- Gives the lid of a controller housing a firm, sealed seat that can be opened for service.
- It lies on top of a hexagonal wall: 652 mm across flats outside, 6 mm thick, outer corner radius 65 mm. The wall's cut edge may be uneven.
- The lid's seven M8 screws lie at radius 349 mm at 0°, 60°, 120° and 180°, and at radius 305 mm at 210°, 270° and 330°, from the housing's axis. The wall's flats face 30°, 90° and so on.
- A chassis must pass down through it: 470 mm in x, from −210 to +200 mm in y, corners of 60 mm radius.
- A soft seal lies between this part and the lid. Splashes and dust must stay out.
- Yearly need: 30.

The chassis sets the opening. Its front corners reach 287 mm towards the slanting flats, so the flange is open to 292 mm from the axis, 584 mm across flats. Outside it measures 648 mm, 2 mm inside the wall's face all round, which leaves a step for the weld. The ring between is 32 mm wide, enough for a broad seal with the screws inside the wall's line.

It is laser-cut in one piece from 8 mm mild steel and welded on top of the wall. Lying on the edge, it needs no fit inside the bent hexagon, and it bridges an uneven cut. The 8 mm give each M8 screw a thread as deep as its diameter, so no nuts are needed under the flange. The threads are cut after welding, where they can't be pulled out of place.

CAD program (FreeCAD, mm):

```python
"""Lid flange."""

import math
import FreeCAD as App
import Part
from FreeCAD import Vector

WALL_A = 326
WALL_R = 65
FLANGE_T = 8
FLANGE_A = 292
FLANGE_R = 60
LID_SETBACK = 2
LID_SCREW = 8
LID_SCREW_RINGS = {349: (0, 60, 120, 180), 305: (210, 270, 330)}  # radius and angles: four corners, and the middles of the three front edges
LID_SCREWS = [(r * math.cos(math.radians(a)), r * math.sin(math.radians(a))) for r, angles in LID_SCREW_RINGS.items() for a in angles]


def hexagon(apothem, radius):
    corner = apothem / math.cos(math.radians(30))
    points = [Vector(corner * math.cos(math.radians(a)), corner * math.sin(math.radians(a)), 0) for a in range(0, 360, 60)]
    outline = Part.Face(Part.makePolygon(points + points[:1]))
    prism = outline.extrude(Vector(0, 0, FLANGE_T))
    uprights = [e for e in prism.Edges if abs(e.CenterOfMass.z - FLANGE_T / 2) < 0.01]
    return prism.makeFillet(radius, uprights)


flange = hexagon(WALL_A - LID_SETBACK, WALL_R - LID_SETBACK).cut(hexagon(FLANGE_A, FLANGE_R))
holes = [Part.makeCylinder(LID_SCREW / 2, FLANGE_T + 2, Vector(x, y, -1)) for x, y in LID_SCREWS]
flange = flange.cut(holes)

result = flange
Part.show(result)
```
